Two joints of a robot arm each have a servo motor that drives a reducer through one small gear. A single design must serve both. Depths are in mm from the motor's flange face, along its shaft.

- Motor shaft: 19 diameter, from 6 to 28 deep, with a 6 mm key and an M5 thread in its end.
- Mating gears, module 1, three round the shaft, teeth from 45 to 55 deep: 57 teeth at 37.5 from the axis in one joint, 48 teeth at 33 in the other.
- Openings on the way in: 40 diameter from 27 to 42 deep, then 30 diameter to 58, and 24 beyond.
- Peak torque 30 N m; up to 4,700 rpm; in lubricant.
- The gear is fitted to the motor first and enters with it.
- 6,000 a year.

Both centre distances give the same answer: 75 - 57 = 18 teeth, and 66 - 48 = 18. The tip is then only 20 across, too small to bore for a 19 mm shaft, so the teeth must stand beyond the shaft's end.

A 32 mm hub grips the shaft and key and passes the 40 mm opening with 4 mm to spare. A neck of 15 leads on to the teeth. It is smaller than their root of 15.5 and 11 mm long, so a shaper cutter runs out; a 50 mm hob would need about 18 mm and strike the hub, so the teeth are shaped, not hobbed. At 30 N m the neck sees about 46 MPa in torsion. An M5 screw through the middle draws the gear onto the shaft.

The teeth are 12 wide and cover the mates by 1 mm at each end. Each of three meshes takes 30 / 0.009 / 3 = 1,110 N, about 360 MPa at the root. That calls for case-hardened 16MnCr5. The bore is ground after hardening, to 19.02.

CAD program (CadQuery, mm):

```python
"""Input gear. z = 0 is the motor's flange face and the shaft points down, so a depth of 45 is z = -45."""

import math
import cadquery as cq

CLEAR = 5.5  # M5 draw screw
LEAD = 0.5  # lead-in chamfer
BACKLASH = 0.08  # off each tooth's thickness, in modules
KEY_RISE = 2.8  # DIN 6885 keyways

# motor shaft
shaft, shoulder, reach, key = 19, 6, 28, 6

# pinion
module, count, face, end, hub, neck = 1, 18, 12, -56, 32, 15


def polar(r, angle):
    return r * math.cos(math.radians(angle)), r * math.sin(math.radians(angle))


def tooth_gap(module, count):
    """The gap that follows the tooth on +x; involute flanks of 20 degrees."""
    pitch_r, pressure = module * count / 2, math.radians(20)
    base_r, root_r, tip_r = pitch_r * math.cos(pressure), pitch_r - 1.25 * module, pitch_r + module

    def half_tooth(r):
        roll = math.acos(min(base_r / r, 1))
        return math.degrees((math.pi / 2 - BACKLASH) / count + math.tan(pressure) - pressure - math.tan(roll) + roll)

    radii = (root_r, pitch_r, tip_r)
    near = [polar(r, half_tooth(r)) for r in radii]
    far = [polar(r, 360 / count - half_tooth(r)) for r in radii]
    return (
        cq.Workplane("XY", origin=(0, 0, end))
        .moveTo(*near[0])
        .threePointArc(near[1], near[2])
        .lineTo(*polar(tip_r + 0.6, 180 / count))
        .lineTo(*far[2])
        .threePointArc(far[1], far[0])
        .close()
        .extrude(face)
    )


top = end + face
floor = -reach - 1
tip_r = module * (count + 2) / 2
hub_r, neck_r = hub / 2, neck / 2
bore_r = (shaft + 0.02) / 2
relief_r = (shaft + 2 * KEY_RISE + 0.6) / 2

profile = [
    (CLEAR / 2, end),
    (tip_r - LEAD, end),
    (tip_r, end + LEAD),
    (tip_r, top - LEAD),
    (tip_r - LEAD, top),
    (neck_r, top),
    (neck_r, floor - 4),
    (hub_r - LEAD, floor - 4),
    (hub_r, floor - 4 + LEAD),
    (hub_r, -shoulder - LEAD),
    (hub_r - LEAD, -shoulder),
    (bore_r + LEAD, -shoulder),
    (bore_r, -shoulder - LEAD),
    (bore_r, floor + 2 + LEAD),
    (bore_r + LEAD, floor + 2),
    (relief_r, floor + 2),
    (relief_r, floor),
    (CLEAR / 2, floor),
]
gear = cq.Workplane("XZ").polyline(profile).close().revolve(360, (0, 0, 0), (0, 1, 0))

# teeth
gap = tooth_gap(module, count).val()
gaps = cq.Workplane("XY").polarArray(0, 0, 360, count).eachpoint(lambda loc: gap.moved(loc))
gear = gear.cut(gaps)

# keyway
keyway = (
    cq.Workplane("XY", origin=(0, 0, -reach))
    .box(shaft / 2 + KEY_RISE, key, reach - shoulder, centered=(False, True, False))
)
result = gear.cut(keyway)
```
